Sealed lead-acid blocks, 280 kg in all, stand in a folded steel tray on a rail cart and need a soft, non-slip layer under them. The tray measures 735 x 529 mm inside, and its walls meet the floor in bends of 6 mm inside radius. The blocks cover 729 x 523 mm and must stand level, without riding up on those bends. Two 20 mm drain holes in the tray's floor, on its long centre line and 180 mm each side of the middle, have to stay open. A cracked block could leak acid. Twenty are needed a year.

The bends decide both thickness and outline. At 6 mm thick, the mat lifts the blocks to the height where the tray's 6 mm radius ends. At 723 x 517 mm, it covers only the flat floor. The blocks overhang it by 3 mm on each side, which doesn't matter to a stiff case.

EPDM withstands battery acid, grips the cases and takes up jolts. The pressure is low: 280 x 9.81 N over 0.374 m² is about 7 kPa, so a plain solid sheet won't be squeezed thin.

Two 20 mm holes match the tray's drains. The corners are rounded to 5 mm. For twenty a year I cut the outline from sheet by laser, as a press tool would not pay.

The part in FreeCAD (millimetres):

```python
"""Battery mat."""

import FreeCAD as App
import Part
from FreeCAD import Vector

BLOCK_L = 180
BLOCK_W = 260
PACK, MAT_T = 3, 6  # play between the blocks, and the mat that they stand on
TRAY_T = 5
TRAY_R = 6
TRAY_L, TRAY_W = 4 * BLOCK_L + 5 * PACK + 2 * TRAY_T, 2 * BLOCK_W + 3 * PACK + 2 * TRAY_T


def block(xs, ys, zs, radius):
    """A box between limits, its upright edges rounded."""
    box = Part.makeBox(xs[1] - xs[0], ys[1] - ys[0], zs[1] - zs[0], Vector(xs[0], ys[0], zs[0]))
    upright = [e for e in box.Edges if abs(e.CenterOfMass.z - (zs[0] + zs[1]) / 2) < 1e-6]
    return box.makeFillet(radius, upright)


def pins(d, places, zs):
    """Upright cylinders, or holes, at places (x, y)."""
    return [Part.makeCylinder(d / 2, zs[1] - zs[0], Vector(x, y, zs[0])) for x, y in places]


def span(size):
    return -size / 2, size / 2


TRAY_DRAINS = [(x, 0) for x in (-BLOCK_L, BLOCK_L)]

mat = block(span(TRAY_L - 2 * (TRAY_T + TRAY_R)), span(TRAY_W - 2 * (TRAY_T + TRAY_R)), (0, MAT_T), 5)
mat = mat.cut(pins(20, TRAY_DRAINS, (0, MAT_T)))

result = mat
Part.show(result)
```
